450,000 a year of one small screw, to pinch stripped wires in the brass terminals of a trailer socket.

Sizes are from the axis of the wire's bore. There are two terminals. One is round, 5 mm outside, with a 2.6 mm bore; the other is 4 mm square with a 2.3 mm bore. Both have an M2.5 x 0.45 cross hole. Its thread stops 0.7 mm short of a flat floor, and the last part is 2.05 mm wide. The floor lies 1.35 mm beyond the axis in the round terminal and 1.2 mm in the square one.

The screw must hold anything from one thin strand bundle of 0.5 mm2 up to a full bore. A housing wall stands 2.4 mm from the screw's axis. Fitters use a small flat screwdriver and tighten to 0.4 N·m. Damp and road salt get in.

To hold a thin wire, the tip has to reach the floor before the head lands. In the round terminal that distance is 2.5 + 1.35 = 3.85 mm, so I make the screw 4.2 mm long under the head. The head then still stands 0.35 mm clear; on the square terminal it stands 1 mm clear.

The thread stops above the floor, so the last 0.7 mm is a plain dog point of 1.9 mm, which enters the 2.05 mm hole. Its blunt end presses the strands without cutting in as a cone would.

The head is 3.6 mm across and 1.2 mm high, which leaves 0.6 mm to the housing wall. A slot 0.7 mm wide and 0.6 mm deep suits the fitter's driver.

Tightened to 0.4 N·m, the screw pushes with about 0.4 / (0.2 x 0.0025) = 800 N, or 282 MPa on the point. Work-hardened stainless 304 takes that and resists salt. Cold heading and thread rolling suit the quantity.

CAD program (FreeCAD, mm):

```python
"""Terminal screw, along z: z = 0 is the underside of the head, not the axis of the wire's bore, and the point is toward -z."""

import FreeCAD as App
import Part
from FreeCAD import Vector

SCREW_D = 2.5
SCREW_L = 4.2
HEAD_D = 3.6
HEAD_H = 1.2
SLOT_W = 0.7
SLOT_H = 0.6
TIP_D = 1.9
TIP_L = 0.7

head = Part.makeCylinder(HEAD_D / 2, HEAD_H)
top_edges = [e for e in head.Edges if e.CenterOfMass.z > HEAD_H - 0.01]
head = head.makeFillet(0.4, top_edges)

shank = Part.makeCylinder(SCREW_D / 2, SCREW_L - TIP_L, Vector(0, 0, TIP_L - SCREW_L))
tip = Part.makeCylinder(TIP_D / 2, TIP_L, Vector(0, 0, -SCREW_L))
screw = head.multiFuse([shank, tip]).removeSplitter()

slot = Part.makeBox(
    2 * HEAD_D, SLOT_W, 2 * SLOT_H, Vector(-HEAD_D, -SLOT_W / 2, HEAD_H - SLOT_H)
)
screw = screw.cut(slot)

result = screw
Part.show(result)
```
